Design the dry lower housing of a pool cleaner's power unit, 30,000 a year, for 0.3 bar of water outside. Depths are from the flat lid's sealing face, positions (x, y) from its centre. Twelve lid screws of 2.9 mm stand at (±75.5, ±22), (±69, ±64) and (±20, ±70.5). Two motors, 35.8 mm in diameter, hang at (±42, 0); their terminals, 11.8 mm either side in x, reach 69 mm down. A battery of 37 × 69 mm, 55.5 mm tall, fills y from -57 to 12. Steel ballast lies beside it: 116 × 34 × 9 mm at (0, 37), and 38 × 30 × 6 mm at (±42, -38.5). Two latches, 4 mm thick with 7.8 mm hooks, pull down with 29 N each at (-39, ±53), at 70.3 mm depth, on 11 mm washers that 2.9 × 9.5 mm screws hold from below. From 34 mm down the housing must pass an opening of 136.8 × 126.8 mm, and it may reach 75 mm deep.

A deep tub with many posts is a moulding, and next to a lithium pack it should be flame-retardant, hence PC-ABS V0.

The tub measures 136 × 126 mm at the rim and tapers 1°, which frees it from the mould and clears the opening. Walls are 3 mm: 0.3 bar puts about 8 MPa in the long side. The floor lies 63 mm down inside. Only the motors' lower ends and terminals need more depth, so two wells go to 70.5 mm, 1.5 mm below the terminals.

The flange is 12 mm wide and 4.5 mm thick, with the screws outside a groove 3.8 mm wide and 2.35 mm deep for a 3 mm cord. No screw therefore pierces the dry side.

Ballast stands on low ribs and is screwed to posts that end 0.6 mm below its top, so that the washers clamp it. Taller ribs cradle the battery. Two 7 mm studs outside take the hooks.

A plain floor could bow by 1.4 mm or more; ballast and wells stiffen it, but a pressure test must confirm it.

CAD program (build123d, mm):

```python
"""Motor box. The lid's sealing face lies at z = 85, and depths run down from it."""

from functools import cache
from math import radians, tan
from build123d import *

SIDES = (-1, 1)
CUT = Mode.SUBTRACT
ASIDE = Mode.PRIVATE
DRAFT, RIB_DRAFT = 1, 0.6
PILOT = {2.2: 1.75, 2.9: 2.3, 3.5: 2.8}  # holes for the thread-forming screws
CLEAR = {2.2: 2.4, 2.9: 3.2, 3.5: 3.8}
LATCH_AT = (-39, 77)
LATCH_REACH = 24
LATCH_Z = (14.7, 18.7)
LATCH_PIVOT = 7
BOX_X, BOX_Y, BOX_R, BOX_Z, BOX_WALL = 68, 63, 14, 19, 3
SUMP_X, SUMP_Y, SUMP_Z = (23, 61.5), 21.5, 14.5  # room for each motor's terminals
LID_Z = 85
FLANGE_W = 12
FLANGE_T = 4.5
GROOVE_W = 3.8
GROOVE_H = 2.35
GROOVE_OUT = 0.5
BOX_SCREWS = [(s * x, t * y) for x, y in ((75.5, 22), (69, 64), (20, 70.5)) for s in SIDES for t in SIDES]
BALLAST_Y = 37
BALLAST_Z = 27
BALLAST_SIZE = (116, 34, 3)
BALLAST_HOLES = (-20, 20)
BALLAST_PLATES = 3
TRIM_AT, TRIM_SIZE, TRIM_PLATES = (42, -38.5), (38, 30, 3), 2  # ballast beside the battery, so that it sinks level
CELL_D = 18.5
CELL_L = 65
PACK_Y = -57
ENDS = (Rot(0, 0, 0), Rot(0, 0, 180))  # what the front has, the rear has turned round
HERE = (Location(),)


def lean(height, angle=DRAFT):
    return height * tan(radians(angle))


def both(points):
    """The points and their twins at the other end."""
    return [(s * x, s * y) for x, y in points for s in SIDES]


def place(solid, at, mode):
    with Locations(*at):
        add(solid, mode=mode)


def figure(points, plane=Plane.XY):
    """A face through points. A list among them is a spline through its own points."""
    edges, last = [], points[-1][-1] if isinstance(points[-1], list) else points[-1]
    for item in points:
        run = item if isinstance(item, list) else [item]
        edges += [Edge.make_line(last, run[0])] + ([Edge.make_spline([Vector(p) for p in run])] if len(run) > 1 else [])
        last = run[-1]
    return plane.from_local_coords(Face(Wire(edges)))


def pane(x, y, z, r=0, grow=0):
    """A level rectangle over the spans x and y, with corners of radius r, grown all round."""
    with BuildSketch(Plane.XY.offset(z)) as sketch:
        with Locations((sum(x) / 2, sum(y) / 2)):
            size = abs(x[1] - x[0]) + 2 * grow, abs(y[1] - y[0]) + 2 * grow
            RectangleRounded(*size, r + grow) if r else Rectangle(*size)
    return sketch.sketch.face()


def about(middle, size):
    return middle - size / 2, middle + size / 2


def between(*faces, at=HERE, mode=Mode.ADD):
    """A ruled loft through faces."""
    place(loft(faces, ruled=True, clean=False, mode=ASIDE), at, mode)


def block(x, y, z, r=0, draft=0, grow=0, at=HERE, mode=Mode.ADD):
    """A block whose sizes hold at z[0]; it narrows toward z[1] by its draft, or widens if that is negative."""
    first = pane(x, y, z[0], r, grow)
    if draft:
        between(first, pane(x, y, z[1], r, grow - lean(abs(z[1] - z[0]), draft)), at=at, mode=mode)
    else:
        place(extrude(first, z[1] - z[0], (0, 0, 1), mode=ASIDE), at, mode)


def turned(profile, at=HERE, mode=Mode.ADD):
    """A profile of (radius, z), revolved."""
    place(revolve(figure(profile, Plane.XZ), Axis.Z, mode=ASIDE), at, mode)


def boss(at, d, z, draft=0, mode=Mode.ADD):
    """Round bosses or holes whose diameter holds at z[0], with draft as for a block."""
    turned([(0, z[0]), (d / 2, z[0]), (d / 2 - lean(abs(z[1] - z[0]), draft), z[1]), (0, z[1])], at, mode)


def pilots(at, screw, z, mode=CUT):
    """Holes for thread-forming screws that enter at z[0]."""
    boss(at, PILOT[screw], z, RIB_DRAFT, mode)


LATCH_PIVOTS, LATCH_STUDS = ([(LATCH_AT[0], s * y) for s in SIDES] for y in (LATCH_AT[1], LATCH_AT[1] - LATCH_REACH))


def round_box(grow, z, draft=0, mode=Mode.ADD):
    """The motor box's plan at its rim, grown."""
    block(about(0, 2 * BOX_X), about(0, 2 * BOX_Y), z, BOX_R, draft, grow, mode=mode)


BOX_FLOOR = BOX_Z + BOX_WALL
TRIMS = [(s * TRIM_AT[0], TRIM_AT[1]) for s in SIDES]
BALLAST_POSTS = [*((x, BALLAST_Y, BALLAST_Z + BALLAST_PLATES * BALLAST_SIZE[2]) for x in BALLAST_HOLES), *((*p, BALLAST_Z + TRIM_PLATES * TRIM_SIZE[2]) for p in TRIMS)]
PACK_END = PACK_Y + CELL_L + 4  # the protection board stands on this end


def sumps(wall):
    """The wells under the motors; with a wall, their outside."""
    block(SUMP_X, about(0, 2 * SUMP_Y), (BOX_FLOOR + 1, SUMP_Z - wall), 6, DRAFT, wall, ENDS)


@cache
def make_motor_box():
    with BuildPart() as room:
        round_box(-BOX_WALL, (LID_Z, BOX_FLOOR), DRAFT)
        fillet(room.faces().sort_by(Axis.Z)[0].edges(), 1)
        sumps(0)
        boss(LATCH_STUDS, 6.2, (BALLAST_Z, BOX_Z), -DRAFT, CUT)
        boss(BALLAST_POSTS, 6.2, (-0.6, -20), -RIB_DRAFT, CUT)  # they end short, so that the washers clamp the plates
        block(about(0, 1.6), about(0, 24), (BALLAST_Z, BOX_Z), draft=-DRAFT, at=[(x + s * 12, y) for x, y in TRIMS for s in SIDES], mode=CUT)
        block(about(0, 1.6), about(BALLAST_Y, 28), (BALLAST_Z, BOX_Z), draft=-DRAFT, at=[(x, 0) for x in (-30, 0, 30, 50)], mode=CUT)
        block(about(0, 1.4), (-BOX_Y, PACK_END + 1.9), (42, BOX_Z), draft=-RIB_DRAFT, at=both([(CELL_D + 1.1, 0)]), mode=CUT)  # the battery's cradle
        block(about(0, 1.4), (PACK_Y - 0.35, -BOX_Y - 1), (42, BOX_Z), draft=-RIB_DRAFT, at=both([(CELL_D / 2, 0)]), mode=CUT)
        block(about(0, 11), about(PACK_END + 1.2, 1.4), (42, BOX_Z), draft=-RIB_DRAFT, at=both([(CELL_D - 4.5, 0)]), mode=CUT)  # its leads pass between these
    with BuildPart() as box:
        round_box(0, (LID_Z, BOX_Z), DRAFT)
        fillet(box.faces().sort_by(Axis.Z)[0].edges(), 4)
        sumps(BOX_WALL)
        round_box(FLANGE_W, (LID_Z, LID_Z - FLANGE_T), DRAFT)
        boss(LATCH_STUDS, LATCH_PIVOT, (LATCH_Z[0], BOX_Z + 1), -RIB_DRAFT)
        add(room.part, mode=CUT)
        with BuildSketch(Plane.XY.offset(LID_Z)):  # the seal's groove
            for grow, mode in ((GROOVE_OUT + GROOVE_W / 2, Mode.ADD), (GROOVE_OUT - GROOVE_W / 2, CUT)):
                RectangleRounded(2 * (BOX_X + grow), 2 * (BOX_Y + grow), BOX_R + grow, mode=mode)
        extrude(amount=-GROOVE_H, mode=CUT)
        boss(BOX_SCREWS, CLEAR[2.9], (LID_Z - FLANGE_T, LID_Z), -RIB_DRAFT, CUT)
        pilots(LATCH_STUDS, 2.9, (LATCH_Z[0], BALLAST_Z - 1.7))
        pilots(BALLAST_POSTS, 2.9, (0, -10.5))
    return box.part


result = make_motor_box()
```
